Last wheel of a two-stage belt drive that turns a patient's pedals. Peak torque 30 N m, 60 rpm, both ways, indoors and behind covers.

Datum is the hub's flange face.
- Hub: 62 flange, 34 spigot, four M6 threads on a 49 circle.
- Belt: 8-rib PJ, pitch 2.34, centred 10.25 from the datum. The wheel measures 240 over its ribs. Each strand pulls about 200 N at rest.
- A frame plate stands 21.6 from the datum on the belt's side. From it a bearing housing, 52 across and in line with the wheel, reaches back to 13.5 from the datum.
- A fixed sensor, 2.6 behind the datum, reads a 6 x 3 magnet once a turn at radius 92.

We build 800 trainers a year with one wheel in each.

At 240 mm across, a solid steel wheel would be needless weight, so this one is turned from 6061-T6 as a shallow cup. A 6 mm web lies on the hub flange and a rim stands out from it under the belt. The cup's open side leaves room for the bearing housing and the M6 heads. The heads end 12 mm from the datum, 1.5 mm short of the housing, so they get no washers.

The rim is 8 mm thick, with about 6 mm left under the grooves. The whole wheel is 20.5 mm wide: enough for eight ribs with just under 1 mm at each side, and 1.1 mm clear of the frame plate.

Peak torque puts 30 N m / 24.5 mm / 4 = 306 N on each screw, which clamped M6 screws hold easily. The magnet is glued in a pocket 3 mm deep in the web's back, flush with the datum and facing the sensor.

The part in FreeCAD (millimetres):

```python
"""Crank pulley. Z runs along its axis toward the belt's side; the datum, the hub's flange face, lies at z = -1."""

import math
import FreeCAD as App
import Part
from FreeCAD import Vector

CLEAR = {3: 3.4, 4: 4.5, 5: 5.5, 6: 6.6, 8: 9, 10: 11}
CRANK_PULLEY_D = 240
RIB_PITCH = 2.34
RIB_ANGLE = 40
RIB_LAND = 0.5
SLOW_RIBS = 8
SLOW_Z = 9.25
PULLEY_HALF = 19.5
WEB_Z = -1
WEB_T = 6
HUB_D = 34
HUB_BOLT_R = 24.5
INDEX_R = 92
MAGNET_SEAT = 6.1


def polar(r, angle, about=(0, 0)):
    return about[0] + r * math.cos(math.radians(angle)), about[1] + r * math.sin(math.radians(angle))


def tan(angle):
    return math.tan(math.radians(angle))


def grooves(d, middle, ribs):
    """Points of the vee grooves for a ribbed belt."""
    top, depth = (RIB_PITCH - RIB_LAND) / 2, (RIB_PITCH / 2 - RIB_LAND) / tan(RIB_ANGLE / 2)
    flanks = ((0, -top), (depth, -RIB_LAND / 2), (depth, RIB_LAND / 2), (0, top))
    return [(d / 2 - down, middle + (i - (ribs - 1) / 2) * RIB_PITCH + along) for i in range(ribs) for down, along in flanks]


HUB_BOLTS = [polar(HUB_BOLT_R, 45 + 90 * i) for i in range(4)]


def crank_pulley_section(edge=0.5):
    """Half the section, as points (r, z). Outer corners are chamfered."""
    outer, rim, bore = CRANK_PULLEY_D / 2, (CRANK_PULLEY_D - 16) / 2, HUB_D / 2
    web_top = WEB_Z + WEB_T
    corners = [
        (bore + edge, WEB_Z),
        (outer - edge, WEB_Z),
        (outer, WEB_Z + edge),
        *grooves(CRANK_PULLEY_D, SLOW_Z, SLOW_RIBS),
        (outer, PULLEY_HALF - edge),
        (outer - edge, PULLEY_HALF),
        (rim + edge, PULLEY_HALF),
        (rim, PULLEY_HALF - edge),
        (rim, web_top),
        (bore + edge, web_top),
        (bore, web_top - edge),
        (bore, WEB_Z + edge),
    ]
    points = [Vector(r, 0, z) for r, z in corners]
    return Part.Face(Part.makePolygon(points + points[:1]))


def make_crank_pulley():
    pulley = crank_pulley_section().revolve(Vector(0, 0, 0), Vector(0, 0, 1), 360)
    holes = [Part.makeCylinder(CLEAR[6] / 2, WEB_T + 2, Vector(x, y, WEB_Z - 1)) for x, y in HUB_BOLTS]
    holes.append(Part.makeCylinder(MAGNET_SEAT / 2, 3, Vector(INDEX_R, 0, WEB_Z)))
    return pulley.cut(holes)


result = make_crank_pulley()
Part.show(result)
```
